- Job: turns slowly in the neck of a drone's fertiliser hopper, so that damp granules of up to 6 mm don't bridge.
- Drive: an upright 10 mm shaft end with one flat, 3.5 from its axis. The part rests on a shoulder, and a washer 18 across with an M5 screw holds it down. The shaft end is 1.8 long, and must stay just below the part's top.
- Torque: a clutch slips at 1.5 N m. Speed: 60 rpm.
- Room: it goes in from below through a round outlet, 102 across, and past the ends of four rivet nuts in the neck, which reach in to 43 from the axis. From the shoulder up, the hopper is at least 124 wide inside. A grain must never jam against the wall.
- Salt-like dust and moisture, all season.
- 2,000 a year.

A bridge forms above the outlet, so the stirrer has to reach up as well as out. One strip does both: 2 mm thick, 20 wide, flat for 44 mm across the shaft, then bent up 50 degrees at each end into 30 mm arms. The arms' tips stand about 23 mm above the flat.

Their corners turn on a radius of about 42.5 mm. That clears the outlet by 8.5 mm on the way in, but the rivet nuts by only 0.5, so both arms are turned to point between the nuts before the strip goes up. In place, about 20 mm is left to the hopper's wall, so a 6 mm grain passes.

Grain pushes the strip edgewise, its stiff way. Even with the whole 1.5 N m on one arm, this bends the section beside the hole to only some 13 MPa. The raised arm also twists the flat: 37 N at its tip, 23 mm up, makes 0.85 N m, or about 34 MPa of shear in the 20 x 2 section beyond the washer. With the bending there, that amounts to some 60 MPa, and 304 yields at about 205. The hole has a flat to match the shaft, with 0.1 mm play, and carries the torque without a key. The 2 mm sheet stands 0.2 proud of the shaft end, so the washer clamps it.

Stainless 304 suits the fertiliser. It is laser-cut, bent twice, tumbled and passivated, with no tool to pay for.

CAD program (FreeCAD, mm):

```python
"""Agitator."""

import math
import FreeCAD as App
import Part
from FreeCAD import Vector


def sin(degrees):
    return math.sin(math.radians(degrees))


def cos(degrees):
    return math.cos(math.radians(degrees))


def tan(degrees):
    return math.tan(math.radians(degrees))


BRACKET_R = 2
AGITATOR_T = 2
AGITATOR = (22, 30, 20, 50)
AGITATOR_SHAFT = (10, 3.5)


def d_hole(d, flat, height):
    """A round hole with one flat, on its +x side."""
    r = d / 2
    return Part.makeCylinder(r, height).common(Part.makeBox(r + 1 + flat, d + 2, height, Vector(-r - 1, -r - 1, 0)))


def agitator_section():
    flat, arm, width, angle = AGITATOR
    t = AGITATOR_T
    tip_x, tip_z = flat + arm * cos(angle), arm * sin(angle)
    right = [
        (flat, 0),
        (tip_x, tip_z),
        (tip_x - t * sin(angle), tip_z + t * cos(angle)),
        (flat - t * tan(angle / 2), t),
    ]
    points = [Vector(x, -width / 2, z) for x, z in right]
    points += [Vector(-x, -width / 2, z) for x, z in right[::-1]]
    return Part.Face(Part.makePolygon(points + points[:1]))


part = agitator_section().extrude(Vector(0, AGITATOR[2], 0))

# r is the inner radius of the bends
bends = [
    e for e in part.Edges
    if abs(e.CenterOfMass.y) < 0.01 and abs(e.CenterOfMass.x) < AGITATOR[0] + 0.01 and e.BoundBox.XLength < 0.01
]
inner = [e for e in bends if e.CenterOfMass.z > AGITATOR_T / 2]
part = part.makeFillet(BRACKET_R, inner)
outer = [
    e for e in part.Edges
    if abs(abs(e.CenterOfMass.x) - AGITATOR[0]) < 0.01 and abs(e.CenterOfMass.y) < 0.01 and abs(e.CenterOfMass.z) < 0.01
]
part = part.makeFillet(BRACKET_R + AGITATOR_T, outer)

part = part.cut(d_hole(AGITATOR_SHAFT[0] + 0.2, AGITATOR_SHAFT[1] + 0.1, AGITATOR_T))

result = part
Part.show(result)
```
